Four of these blades serve the two rotors of a folding drone that turn anticlockwise seen from above, two blades to a rotor. Volume: 400,000 a year. Datum: the blade's pivot, at the floor of the gap in the hub.

- The hub holds the root in a gap 2.9 mm high, on a 3.2 mm post 6.4 mm from the rotor axis.
- The blade must swing freely, 95° each way, and straighten by its own spin.
- Below, the pod's top lies 5.4 mm under the datum.
- The body leaves a clear radius of 62 mm round the rear rotor's axis; at the front the blade passes over the nose, 5 mm under the datum.
- Eight blades together hover an aircraft of about 110 g at 6,600 rpm; top speed is 8,000 rpm.
- It will strike furniture and fingers.

Striking things is normal duty here, so the blade is polypropylene, which bends and recovers. It is injection moulded.

The root is a 7.2 mm disc, 2.7 mm thick, with a 3.4 mm hole. That leaves 0.2 mm of play on the post and in the gap, enough to swing freely. At 8,000 rpm I estimate a pull of about 12 N; over (7.2 − 3.4) × 2.7 = 10 mm² beside the hole that is only 1.2 MPa.

A large, slow rotor needs less power for the same lift, so the tip reaches about 57 mm from the rotor axis, within the clear 62 mm. The chord is about 15 mm near the root and 8 mm at the tip. Pitch is 16° over the inner blade and falls to about 12° at the tip, where the air meets it faster.

The sheet is cambered and thins from 1.2 mm to about 1 mm. Its edges stay blunt, so that the melt can fill them.

The part in build123d (millimetres):

```python
"""Blade A."""

import math
from functools import cache
from build123d import *

DRAFT = 0.7
PLAY = 0.1
SEAT = 0.05  # from the fairing's top up to the root's
HUB_FLOOR = 19.5
HUB_ROOF = 22.4
BLADE_POST_D = 3.2
BLADE_ROOT_D = 7.2
BLADE_PLAN = [(0, -3), (3, -3.4, 4), (11.6, -7.6, 4), (51.2, 0, 2), (50.4, 7.7, 1), (8.6, 7.6, 5), (2.5, 3.3, 3), (0, 3)]
BLADE_ROWS = [(-5, 0, 20.95, 2, 1.9), (3, 0, 21.0, 6, 1.6), (11, 0, 20.9, 16, 1.2), (22, 1.1, 21.1, 16, 1.05), (37, 2.4, 21.5, 14, 1.0), (53, 3.9, 21.9, 11.5, 0.97)]  # blunt edges, which the melt can fill
BLADE_CAMBER_R, BLADE_SHEET_HALF, BLADE_FAIRING = 40, 11, (5.8, 9.4)
ADD, CUT, KEEP, LOOSE = Mode.ADD, Mode.SUBTRACT, Mode.INTERSECT, Mode.PRIVATE


def lean(height, draft=DRAFT):
    return height * math.tan(math.radians(draft))


def sketch(points):
    """A face through corners (x, y) or (x, y, radius)."""
    if sum(a[0] * b[1] - a[1] * b[0] for a, b in zip(points, [*points[1:], points[0]])) < 0:
        points = points[::-1]
    spots, corners, edges = [Vector(*p[:2]) for p in points], [], []
    for k, (point, spot) in enumerate(zip(points, spots)):
        if len(point) == 2:
            corners.append((spot,))
            continue
        back, ahead = (spots[k - 1] - spot).normalized(), (spots[(k + 1) % len(spots)] - spot).normalized()
        half = math.acos(back.dot(ahead)) / 2
        run = point[2] / math.tan(half)
        corners.append((spot + back * run, spot + (back + ahead).normalized() * (point[2] / math.sin(half) - point[2]), spot + ahead * run))
    for corner, following in zip(corners, corners[1:] + corners[:1]):
        if len(corner) == 3:
            edges.append(Edge.make_three_point_arc(*corner))
        if (corner[-1] - following[0]).length > 1e-6:
            edges.append(Edge.make_line(corner[-1], following[0]))
    return Face(Wire(edges))


def feature(body, mode):
    return body if mode == LOOSE else add(body, mode=mode)


def pad(face, start, end, draft=0, mode=ADD, plane=Plane.XY):
    """Extrudes a sketch along the plane's normal from start to end; with draft it narrows toward the end."""
    body = extrude(face, abs(end - start), dir=(0, 0, 1), taper=draft, mode=LOOSE).solid()
    return feature(plane.offset(start).location * (body if end > start else body.mirror(Plane.XY)), mode)


def post(at, d, start, end, draft=DRAFT, mode=ADD, plane=Plane.XY, tip=0):
    """A round boss or hole, d across at its start, with a lead-in chamfer of tip at its end."""
    way, r = math.copysign(1, end - start), d / 2 - lean(abs(end - start), draft)
    rim = [(r, end - way * tip), (r - tip, end)] if tip else [(r, end)]
    place = plane.location * Pos(*at)
    return revolve(place * (Plane.XZ * sketch([(0, start), (d / 2, start), *rim, (0, end)])), Axis.Z.located(place), mode=mode)


def turned(points, mode=ADD):
    return revolve(Plane.XZ * sketch(points), Axis.Z, mode=mode)


def camber_line(row, lift):
    """Three points (y, z) across the blade's sheet, lifted off its middle."""
    _, y, z, pitch, _ = row
    return [(y + off, z + lift + lean(off, pitch) - off**2 / (2 * BLADE_CAMBER_R)) for off in (-BLADE_SHEET_HALF, 0, BLADE_SHEET_HALF)]


def blade_section(row, below, above):
    upper, lower = camber_line(row, above), camber_line(row, -below)
    edges = [Edge.make_three_point_arc(*upper), Edge.make_line(upper[2], lower[2]), Edge.make_three_point_arc(*lower[::-1]), Edge.make_line(lower[0], upper[0])]
    return Plane.YZ.offset(row[0]) * Face(Wire(edges))


@cache
def make_blade_a():
    """For the rotors that turn anticlockwise: along +x from its pivot, the leading edge toward +y. The datum, the floor of the hub's gap, is at z = 19.5."""
    low, high = HUB_FLOOR + PLAY, HUB_ROOF - PLAY
    with BuildPart() as fairing:
        turned([(0, high - SEAT), (BLADE_FAIRING[0], high - SEAT, 3.5), (BLADE_FAIRING[1], low - 1.5), (0, low - 1.5)])
        loft([blade_section(row, 0, 5) for row in BLADE_ROWS], mode=KEEP)
    with BuildPart() as part:
        loft([blade_section(row, row[4] / 2, row[4] / 2) for row in BLADE_ROWS])
        add(fairing.part)
        pad(sketch(BLADE_PLAN), 10, 30, mode=KEEP)
        post((0, 0), BLADE_ROOT_D, low, high, 0)
        post((0, 0), BLADE_POST_D + 2 * PLAY, low - 1, high + 1, 0, CUT)
    return part.part


result = make_blade_a()
```
